Three small gears run in grease in the side of a robot's wrist. Design the lid over them. The wrist reaches into machine tools, so expect knocks, chips and coolant.

The datum is the wrist's bending axis, with x toward the tool. The flat face to be covered is rounded with a 58 mm radius about the axis. It runs on 116 mm wide to x = 92, then narrows to 84 at x = 124. The corners at x = 92 are rounded with a 30 mm radius, and those at x = 124 with 6 mm. The gear room's opening reaches x = 116.5. M4 threads, 10 deep, are at (−44, ±21), (38, ±46) and (108, ±33). A gasket, 0.85 mm when squeezed, lies between. Inside, a screw head comes up level with the face, so the lid can't dip inward. Nothing should stand out that could catch on a fixture. We make 400 wrists a year.

With a screw head only 0.85 mm below it, the inner side has to be flat and stay flat when the wrist is knocked. Thin sheet could be dented on to that screw head, so the lid is milled from 6 mm 6061-T6 plate and painted. Aluminium keeps it light at the far end of the arm.

Its outline follows the wrist's face, 182 by 116 mm. That uses all of the land for the gasket, which is only 7.5 mm wide at the tool end, and leaves no ledge for chips.

The six 4.5 mm holes have counterbores, 9 across and 2.5 deep. A button head of 2.2 mm disappears in them, and 3.5 mm of plate is left to clamp. An M4 × 12 screw then has over 7 mm in its thread.

A 1.5 mm chamfer round the outer edge lets the lid glance off a fixture instead of catching.

CAD program (build123d, mm):

```python
"""Wrist cover."""

import math
from typing import NamedTuple
from build123d import *

DRAFT = 1


def up(z, x=0, y=0):
    return Plane((x, y, z), (1, 0, 0), (0, 0, 1))


def slope(length, angle=DRAFT):
    return length * math.tan(math.radians(angle))


PITCH = {3: 0.5, 4: 0.7, 5: 0.8, 6: 1, 8: 1.25, 10: 1.5, 12: 1.75, 16: 2}
TAP_DRILL = {3: 2.5, 4: 3.3, 5: 4.2, 6: 5, 8: 6.8, 10: 8.5, 12: 10.2, 16: 14}
CLEAR = {3: 3.4, 4: 4.5, 5: 5.5, 6: 6.6, 8: 9, 10: 11, 12: 13.5, 16: 17.5}


def lathe(points, plane=Plane.XY, x=0, y=0):
    """The solid that an outline of (diameter, z) sweeps about the plane's normal."""
    outline = Face(Wire.make_polygon([(d / 2, 0, z) for d, z in points]))
    return Solid.revolve(outline, 360, Axis.Z).moved(plane.location * Pos(x, y))


class Holes(NamedTuple):
    """Drilled, tapped or reamed holes, with a counterbore (diameter, depth) if sink is given. A port has a fine pitch, and is drilled on through its wall."""
    name: str
    plane: Plane
    points: list
    d: float
    depth: float
    kind: str = "drill"
    through: bool = False
    sink: tuple = None
    fine: float = 0
    wall: float = 0

    @property
    def pitch(self):
        return self.fine or PITCH.get(self.d, 0)

    @property
    def drill(self):
        return {"drill": self.d, "tap": self.d - self.fine if self.fine else TAP_DRILL.get(self.d), "ream": round(self.d, 1) - (0.2 if self.d < 13 else 0.5)}[self.kind]

    @property
    def drilled(self):
        """How deep the drill's full diameter goes."""
        return max(self.wall, self.depth + (0 if self.through else {"drill": 0, "tap": 2.5 * self.pitch, "ream": 1}[self.kind]))

    def solids(self):
        outline = [(0, 0), *([(self.sink[0], 0), (self.sink[0], -self.sink[1]), (self.d, -self.sink[1])] if self.sink else [(self.d, 0)]),
                   (self.d, -self.depth)]
        if self.drilled > self.depth:
            outline += [(self.drill, -self.depth), (self.drill, -self.drilled)]
        outline.append((0, -self.drilled - (0 if self.through else slope(self.drill / 2, 31))))
        return [lathe(outline, self.plane, x, y) for x, y in self.points]


def machine(features):
    """Cuts the features from the part that is being built."""
    add([solid for feature in features for solid in feature.solids()], mode=Mode.SUBTRACT)


EAR_R = 58
EAR_KNEE = 92
EAR_END = 124
EAR_END_HALF = 42
COVER_SCREWS = [(-44, 21), (-44, -21), (38, 46), (38, -46), (108, 33), (108, -33)]


def ear_outline():
    """The outline of the wrist's flat face, and of the cover on it."""
    with BuildSketch() as ear:
        with BuildLine():
            ThreePointArc((0, EAR_R), (-EAR_R, 0), (0, -EAR_R))
            Polyline((0, -EAR_R), (EAR_KNEE, -EAR_R), (EAR_END, -EAR_END_HALF), (EAR_END, EAR_END_HALF), (EAR_KNEE, EAR_R), (0, EAR_R))
        make_face()
        fillet(ear.vertices().group_by(Axis.X)[1], 30)
        fillet(ear.vertices().group_by(Axis.X)[-1], 6)
    return ear.sketch


COVER_T, COVER_EDGE, COVER_SINK = 6, 1.5, 2.5
WRIST_COVER_CUTS = [Holes("screws", up(COVER_T), COVER_SCREWS, CLEAR[4], COVER_T, through=True, sink=(9, COVER_SINK))]

with BuildPart() as cover:
    extrude(ear_outline(), amount=COVER_T)
    chamfer(cover.edges().group_by(Axis.Z)[-1], COVER_EDGE)
    machine(WRIST_COVER_CUTS)

result = cover.part
```
